- Holds the upper bearing of a model helicopter's rotor shaft, the upper ends of three servos and the swashplate's slotted guide.
- Sits between two upright plates, inner faces at x = ±28 mm; M3 screws through each plate at y = −1 and 7, z = 0. Datum: shaft axis, y aft, z = 0 at the servo screws.
- Bearing 10 x 19 x 5, top face at z = 3.5. It takes 360 N downward in an inverted pull-out and about 80 N sideways.
- Two front servos: ears against the plane y = −14, M3 screws at x = ±12 and ±22.
- Rear servo: ears against the plane x = 8.5, from the −x side; M3 screws at y = 18 and 28.
- Servo cases reach up to z = −4. Each servo can push 83 N.
- The rear servo's link passes through x = −5 to 5, y = 35 to 47.
- Guide foot: 9 mm wide, y = 45.5 to 72.5, on z = 3.5; M3 screws at x = 0, y = 62.5 and 69.
- 1,000 a year, flown dry.

One plate can carry everything, because all the servo screws lie in one plane. I mill it from 6061-T6 flat bar, 7 mm thick: that puts 2 mm of metal above and below each M3 thread in its edges and clears the servo cases by 0.5 mm.

The bearing drops in from above onto a ledge 2 mm thick with a 17 mm hole. The inverted load of 360 N therefore presses it into its seat. The seat is 0.01 mm under the bearing's size.

Behind the shaft the plate narrows to an arm 8 mm wide, from x = 8.5 to 16.5. Its inner face is the rear servo's seat, and the space beside it stays open for the link. The arm then widens to a 21.5 mm pad under the guide.

Two M3 holes, 9 mm deep, in each end take screws through the side plates. All holes are drilled and tapped in a jig, and the block is anodised.

The part in FreeCAD (millimetres):

```python
"""Upper block."""

import FreeCAD as App
import Part
from FreeCAD import Vector

SIDES = (1, -1)
TAPPED = 9
PRESS = 0.01
MAIN_SEAT = 19 - PRESS
INSIDE = 28
BLOCK, BLOCK_FRONT, BLOCK_REAR = 7, -14, 11.5  # thickness, and y of the front and rear faces
BLOCK_SCREWS = (-1, 7)
SERVO_PITCH = 5
ARM_Z = 13.5
SERVO_X = 17
REAR_SERVO_Y = 23
BALL_H = 5
GUIDE_Y = 45.5
GUIDE_L = 27
GUIDE_HOLES = (17, 23.5)


def rounded(points, thickness):
    """A flat plate, centred on XY, through corners (u, v, radius)."""
    corners = [Vector(u, v, -thickness / 2) for u, v, _ in points]
    outline = Part.makePolygon(corners + corners[:1])
    plate = Part.Face(outline).extrude(Vector(0, 0, thickness))
    for u, v, radius in points:
        corner = Vector(u, v, 0)
        edge = min(plate.Edges, key=lambda e: e.CenterOfMass.distanceToPoint(corner))
        plate = plate.makeFillet(radius, [edge])
    return plate


REAR_SEAT = ARM_Z - BALL_H  # x of the face that carries the rear servo

tail = [
    (REAR_SEAT + 8, GUIDE_Y + GUIDE_L, 3),
    (-5, GUIDE_Y + GUIDE_L, 3),
    (-5, GUIDE_Y + 2, 3),
    (REAR_SEAT, GUIDE_Y + 2, 2),
]
block = rounded(
    [
        (-INSIDE, BLOCK_FRONT, 1),
        (INSIDE, BLOCK_FRONT, 1),
        (INSIDE, BLOCK_REAR, 1),
        (REAR_SEAT + 8, BLOCK_REAR, 4),
        *tail,
        (REAR_SEAT, BLOCK_REAR, 1.6),
        (-INSIDE, BLOCK_REAR, 1),
    ],
    BLOCK,
)

# bearing bore and seat, then the guide's holes, from the top face
top = BLOCK / 2
down = Vector(0, 0, -1)
block = block.cut(Part.makeCylinder(8.5, BLOCK, Vector(0, 0, top), down))
block = block.cut(Part.makeCylinder(MAIN_SEAT / 2, 5, Vector(0, 0, top), down))
for y in GUIDE_HOLES:
    block = block.cut(Part.makeCylinder(3 / 2, BLOCK, Vector(0, GUIDE_Y + y, top), down))

# tapped holes in both ends
for s in SIDES:
    for y in BLOCK_SCREWS:
        block = block.cut(
            Part.makeCylinder(3 / 2, TAPPED, Vector(s * INSIDE, y, 0), Vector(-s, 0, 0))
        )

# screws of the front servos
for s in SIDES:
    for x in (SERVO_X, -SERVO_X):
        block = block.cut(
            Part.makeCylinder(
                3 / 2, 7.5, Vector(x + s * SERVO_PITCH, BLOCK_FRONT, 0), Vector(0, 1, 0)
            )
        )

# screws of the rear servo
for s in SIDES:
    block = block.cut(
        Part.makeCylinder(
            3 / 2, 8, Vector(REAR_SEAT, REAR_SERVO_Y + s * SERVO_PITCH, 0), Vector(1, 0, 0)
        )
    )

result = block
Part.show(result)
```
